Inner half of a slide's carriage, 120 long. Heights are from the guide blocks' tops; (along, across) from the middle.
- Four guide blocks, 34 wide, at (±30, ±35): M4 threads 26 x 26, 6 deep; grease ports at (±6.8, ±35).
- Ball nut, axis 5 up: body 28 x 47, flange on the far end, M5 screws at 45 degrees on a 38 circle, grease port at across -19. Up to 4 kN.
- Table feet 11 up, 51 to 60 out: M4 threads at (±20 and ±38, ±56), screwed from below; dowels at (-29, 56), (29, -56).
- Four buffers, 16 x 20 with M5 studs, 35 out and 11 up, tips 13 beyond the ends: 3.4 kN each.
- Sensor flag: M3 screws at (±12, -12), 13 down.
- The arms pass a side slot from 1 down to 12.5 up. Greasing is through it.
- Ceiling 25.7 up.
- 600 a year.

Almost everything here lines up with the travel, so a 6063-T6 extrusion gives most of the shape, and only seats, bores and holes are machined.

A boss 35 wide and 36 high hangs between the guide blocks. Being square, it has metal in its corners for the nut's four screws. Its 27.2 mm void is bored to 28.5, 49 deep. The 0.5 mm play lets the nut centre on the screw before its flange is tightened. Low edges beside the boss locate the guide blocks.

The arms are 11 thick, which fits the slot. Table screws have pockets open to the side, clear of the guide blocks.

A rib over each rail backs the whole buffer: 3.4 kN on 181 mm² is 19 MPa. The buffers sit 7 deep in notches 22 wide, with room to bulge.

Five sunk nipples feed cross-drilled ways. Each ends in an O-ring seat at its port.

The model, in build123d:

```python
"""Saddle. x = 0 and y = 0 are its middle; z = 0 is the slide's mounting face, 35 below the guide blocks' tops."""

import math
from build123d import *

PITCH = {2: 0.4, 3: 0.5, 4: 0.7, 5: 0.8, 6: 1.0}
CLEARANCE = {3: 3.4, 4: 4.5, 5: 5.5}
COUNTERBORE = {4: 7.5, 5: 9.5}
DRILL_POINT = 140
LEAD_IN = 0.5
DOWEL_L = 12
DOWEL_PRESS = 3.97
DOWEL_LEAD_IN = 0.3
DOWEL_IN = DOWEL_L / 2
DOWEL_DEPTH = DOWEL_IN + 0.5
UP, DOWN, FAR, NEAR = (0, 0, 1), (0, 0, -1), (1, 0, 0), (-1, 0, 0)
FRONT, BACK = (0, -1, 0), (0, 1, 0)
SIDES = (-1, 1)
BODY_L, BODY_W = 518, 120
STROKE = 300
OVERTRAVEL = 8  # a limit trips 1 beyond the stroke, 3 ms of delay take 1.5, and braking 9 J with 2080 N takes 4.3
AXIS_Z = 40
CARRIAGE_L = 120
CARRIAGE_X = (BODY_L - STROKE) / 2
RAIL_Y = 35
GUIDE_W = 34
GUIDE_H = 24
GUIDE_GRID = 26
GUIDE_X = 30
GUIDE_PORT_X = 23.2
SEAT_Z = 11
COVER_W = 100
SADDLE_Z = SEAT_Z + GUIDE_H
DECK_Z, DECK_RELIEF = 46, 0.5
BOSS_W, BOSS_H, BOSS_CORNER, BOSS_VOID = 35, 36, 1, 27.2
DATUM_Y, DATUM_H = RAIL_Y - GUIDE_W / 2, 4  # the edges that the guide blocks bear on
STOP_RIB_W, STOP_RIB_Z = 17, 54  # a rib over each rail backs the bumpers
COVER_GAP = 1
LEG_Y = COVER_W / 2 + COVER_GAP
LEG_ROW = 56
LEG_X = (20, 38)
LEG_DOWEL_X = 29
LEG_SINK = 4.5
LEG_POCKET = 8  # the heads pass beside the guide blocks, into pockets that are open to the side
LEG_HOLES = [(k * x, s * LEG_ROW, DECK_Z) for s in SIDES for k in SIDES for x in LEG_X]
LEG_DOWELS = [(-s * LEG_DOWEL_X, s * LEG_ROW, DECK_Z) for s in SIDES]
GUIDES = [(k * GUIDE_X, s * RAIL_Y) for s in SIDES for k in SIDES]
GUIDE_SINK = 5
GUIDE_HOLES = [(x + a * GUIDE_GRID / 2, y + b * GUIDE_GRID / 2, DECK_Z - DECK_RELIEF) for x, y in GUIDES for a in SIDES for b in SIDES]
NUT_D = 28
NUT_L = 47
NUT_PCD = 38
NUT_SEAT_D = NUT_D + 0.5  # the nut centres itself on the screw before its flange is tightened
NUT_BORE_DEPTH, NUT_THREAD = NUT_L + 2, 11.5
NUT_BOLTS = [(a * NUT_PCD / math.sqrt(8), b * NUT_PCD / math.sqrt(8)) for a in SIDES for b in SIDES]
NUT_HOLES = [(CARRIAGE_L / 2, y, AXIS_Z + z) for y, z in NUT_BOLTS]
NIPPLE_SIZE = 5
NIPPLE_THREAD = 6.2
NIPPLE_SINK = 3.5
NIPPLE_ROOM = 12
NIPPLE_Y = BODY_W / 2 - NIPPLE_SINK
WAY_D = 3.3
WAY_PAST = 1.25
DROP_D = 2.5
SEAL_SEAT_D = 6.2
SEAL_SEAT_DEPTH = 1.15
GUIDE_WAY_X, NUT_WAY_X = GUIDE_X - GUIDE_PORT_X, 50
GUIDE_PORTS = [(k * GUIDE_WAY_X, s * RAIL_Y, SADDLE_Z) for s in SIDES for k in SIDES]
NUT_PORT = (CARRIAGE_L / 2, -NUT_PCD / 2, AXIS_Z)
GUIDE_DROP, NUT_DROP = AXIS_Z - SADDLE_Z, CARRIAGE_L / 2 - NUT_WAY_X
WAYS = [(x, y) for x, y, _ in GUIDE_PORTS] + [(NUT_WAY_X, NUT_PORT[1])]  # where each meets its drop
NIPPLES = [((x, math.copysign(NIPPLE_Y, y), AXIS_Z), BACK if y > 0 else FRONT, NIPPLE_Y - abs(y) + WAY_PAST) for x, y in WAYS]  # seat, outward, length of the way
NIPPLE_NOTCHES = [*((0, s, 2 * GUIDE_WAY_X + NIPPLE_ROOM) for s in SIDES), (NUT_WAY_X, -1, NIPPLE_ROOM)]  # x, side, length
BLOCK_L = 28
BUMPER_D = 16
BUMPER_L = 20
STUD_SIZE = 5
STUD_THREAD = 11.5
BUMPER_Z, BUMPER_ROOM = STOP_RIB_Z - BUMPER_D / 2, 22  # the notch leaves it room to bulge
BUMPER_PROUD = CARRIAGE_X - CARRIAGE_L / 2 - OVERTRAVEL - BLOCK_L
BUMPER_SINK = BUMPER_L - BUMPER_PROUD
BUMPER_SEATS = {end: [(end[0] * (CARRIAGE_L / 2 - BUMPER_SINK), s * RAIL_Y, BUMPER_Z) for s in SIDES] for end in (NEAR, FAR)}
FLAG_HOLE_X = 12
FLAG_HOLE_Y = -12
FLAG_THREAD = 6
FLAG_Z = AXIS_Z - BOSS_H / 2
FLAG_HOLES = [(s * FLAG_HOLE_X, FLAG_HOLE_Y, FLAG_Z) for s in SIDES]
HANGING = (Align.CENTER, Align.CENTER, Align.MAX)


def facing(point, out):
    """A place on a face, with z pointing out of it."""
    return Plane(point, z_dir=out).location


def drilled_depth(size, thread):
    """How deep the core hole of a blind thread is at its full diameter."""
    return thread + 2 * PITCH[size]


def point_length(d):
    return d / 2 / math.tan(math.radians(DRILL_POINT / 2))


def holes(points, out, d, depth, pointed=False, lead_in=0, above=0):
    """Round holes into the face that looks along out; above also clears what stands over that face."""
    with Locations(*(facing(p, out) for p in points)):
        with Locations((0, 0, above)):
            Cylinder(d / 2, depth + above, align=HANGING, mode=Mode.SUBTRACT)
        if pointed:
            with Locations((0, 0, -depth)):
                Cone(0, d / 2, point_length(d), align=HANGING, mode=Mode.SUBTRACT)
        if lead_in:
            Cone(d / 2, d / 2 + lead_in, lead_in, align=HANGING, mode=Mode.SUBTRACT)


def tapped_holes(points, out, size, thread):
    holes(points, out, size - PITCH[size], drilled_depth(size, thread), pointed=True)
    holes(points, out, size, thread)


def counterbored_holes(points, out, size, sink, through, above=0):
    holes(points, out, CLEARANCE[size], through)
    holes(points, out, COUNTERBORE[size], sink, above=above)


def dowel_holes(points, out, d, depth=DOWEL_DEPTH):
    """Reamed, over a drilled hole that is 1 deeper."""
    holes(points, out, round(d - 0.2, 1), depth + 1, pointed=True)
    holes(points, out, d, depth, lead_in=DOWEL_LEAD_IN)


def round_corners(sketch, corners):
    """Rounds the corners (u, v, radius) of a sketch, and their mirror images."""
    for u, v, radius in corners:
        fillet([c for c in sketch.vertices() if abs(abs(c.X) - u) < 1e-3 and abs(c.Y - v) < 1e-3], radius)


def both_sides(half):
    """A closed outline from its right half."""
    return [*half, *((-u, v) for u, v in reversed(half))]


def saddle_section():
    out, boss, deck = BODY_W / 2, BOSS_W / 2, DECK_Z - DECK_RELIEF
    low, high = AXIS_Z - BOSS_H / 2, AXIS_Z + BOSS_H / 2
    rib_in, rib_out = RAIL_Y - STOP_RIB_W / 2, RAIL_Y + STOP_RIB_W / 2
    rib = [(rib_out, deck), (rib_out, STOP_RIB_Z), (rib_in, STOP_RIB_Z), (rib_in, deck)]
    half = [(boss, low), (boss, SADDLE_Z - DATUM_H), (DATUM_Y, SADDLE_Z - DATUM_H), (DATUM_Y, SADDLE_Z), (out, SADDLE_Z), (out, DECK_Z),
            (LEG_Y - 0.5, DECK_Z), (LEG_Y - 1, deck), *rib, (boss, deck), (boss, high)]
    with BuildSketch() as section:
        Polygon(*both_sides(half), align=None)
        round_corners(section, [(boss, low, BOSS_CORNER), (boss, high, BOSS_CORNER), (boss, deck, 0.5), *((*corner, 0.5) for corner in rib)])
        with Locations((0, AXIS_Z)):
            Circle(BOSS_VOID / 2, mode=Mode.SUBTRACT)
    return section.sketch


section = Plane.YZ * saddle_section()
with BuildPart() as saddle:
    extrude(section, CARRIAGE_L / 2, both=True)
    holes([(CARRIAGE_L / 2, 0, AXIS_Z)], FAR, NUT_SEAT_D, NUT_BORE_DEPTH, lead_in=LEAD_IN)
    tapped_holes(NUT_HOLES, FAR, 5, NUT_THREAD)
    counterbored_holes(GUIDE_HOLES, UP, 4, GUIDE_SINK, DECK_Z - SADDLE_Z, above=DECK_RELIEF)
    holes(LEG_HOLES, UP, CLEARANCE[4], DECK_Z - SADDLE_Z)
    with BuildSketch(Plane.XY.offset(SADDLE_Z)):
        with Locations(*((x, y + math.copysign(LEG_POCKET / 2, y)) for x, y, _ in LEG_HOLES)):
            SlotCenterToCenter(LEG_POCKET, LEG_POCKET, rotation=90)
    extrude(amount=LEG_SINK, mode=Mode.SUBTRACT)
    dowel_holes(LEG_DOWELS, UP, DOWEL_PRESS, DOWEL_IN)
    tapped_holes(FLAG_HOLES, DOWN, 3, FLAG_THREAD)
    for end, seats in BUMPER_SEATS.items():
        with Locations(*((x + end[0] * BUMPER_SINK, y, z) for x, y, z in seats)):
            Box(2 * BUMPER_SINK, BUMPER_ROOM, BOSS_H, mode=Mode.SUBTRACT)
        tapped_holes(seats, end, STUD_SIZE, STUD_THREAD)
    for x, side, length in NIPPLE_NOTCHES:
        with Locations((x, side * BODY_W / 2, AXIS_Z)):
            Box(length, 2 * NIPPLE_SINK, BOSS_H, mode=Mode.SUBTRACT)
    for seat, out, length in NIPPLES:
        tapped_holes([seat], out, NIPPLE_SIZE, NIPPLE_THREAD)
        holes([seat], out, WAY_D, length, pointed=True)
    for ports, out, drop in ((GUIDE_PORTS, DOWN, GUIDE_DROP), ([NUT_PORT], FAR, NUT_DROP)):
        holes(ports, out, DROP_D, drop)
        holes(ports, out, SEAL_SEAT_D, SEAL_SEAT_DEPTH)

result = saddle.part
```
